A shuttle's battery, 320 x 200 x 130 mm and 18 kg, drops into a tray from above, and this part forms each of the tray's two long sides. The battery needs 2 mm of play, so the wall's face stands 102 from its centre line. A cover sheet lies 146 above the tray's floor and needs support beside its opening, whose edge is 110 from the centre line. A hatch is held by M5 screws, 119 from the centre line and 290 apart. One end of the wall meets a cross plate, 13 mm from the battery's end and 25.5 from the nearer screw. When the shuttle hits its buffers, empty and at full speed, the battery pushes with about 800 N. Make 600 a year.

The wall has to hold the battery, prop the cover and take the hatch's screws. One folded angle does all three: 3 mm S235, laser-cut, 341 mm long, with a leg 146 high that is welded to the floor and the cross plate.

The top flange is 33 wide and turns away from the battery, so it never stands in the way as the battery is lifted out. It runs under the cover sheet past the opening's edge, and the screw line falls 17 mm from the heel, near its middle.

Two 6.4 mm holes take pressed-in M5 nuts, because 3 mm of sheet gives an M5 thread under four turns, too little for screws that are undone at every battery change. The holes are drilled after folding.

Strength isn't critical. 800 N at half the battery's height puts about 100 MPa into the foot. The holes are symmetrical, so the same part faces either way.

The part in CadQuery (millimetres):

```python
"""Battery wall. One side of the battery's tray; its flange carries the cover and takes the hatch's screws. Its heel lies on the x axis."""

import cadquery as cq

BELLY_Z, BELLY_T = -20, 3
COVER_Z = 131
SHEET_T = 2
BRACKET_T = 3
FLOOR_Z = BELLY_Z + BELLY_T
RIB_TOP = COVER_Z - SHEET_T
WALL_X = 228
HATCH_SCREWS = (290, 238)
BATTERY = (320, 200, 130)
BATTERY_PLAY = 2
TRAY_X = -113
TRAY_FLANGE = 33
CLINCH_D = 6.4


def pair(distance):
    return (-distance / 2, distance / 2)


wall = (
    cq.Workplane("YZ")
    .polyline([
        (0, 0),
        (TRAY_FLANGE, 0),
        (TRAY_FLANGE, -BRACKET_T),
        (BRACKET_T, -BRACKET_T),
        (BRACKET_T, FLOOR_Z - RIB_TOP),
        (0, FLOOR_Z - RIB_TOP),
    ])
    .close()
    .extrude((WALL_X - TRAY_X) / 2, both=True)
    .edges(cq.selectors.NearestToPointSelector((0, BRACKET_T, -BRACKET_T)))
    .fillet(BRACKET_T)
    .edges(cq.selectors.NearestToPointSelector((0, 0, 0)))
    .fillet(2 * BRACKET_T)
)
wall = (
    wall.copyWorkplane(cq.Workplane("XY"))
    .pushPoints([(x, (HATCH_SCREWS[1] - BATTERY[1]) / 2 - BATTERY_PLAY) for x in pair(HATCH_SCREWS[0])])
    .hole(CLINCH_D, BRACKET_T)
)

result = wall
```
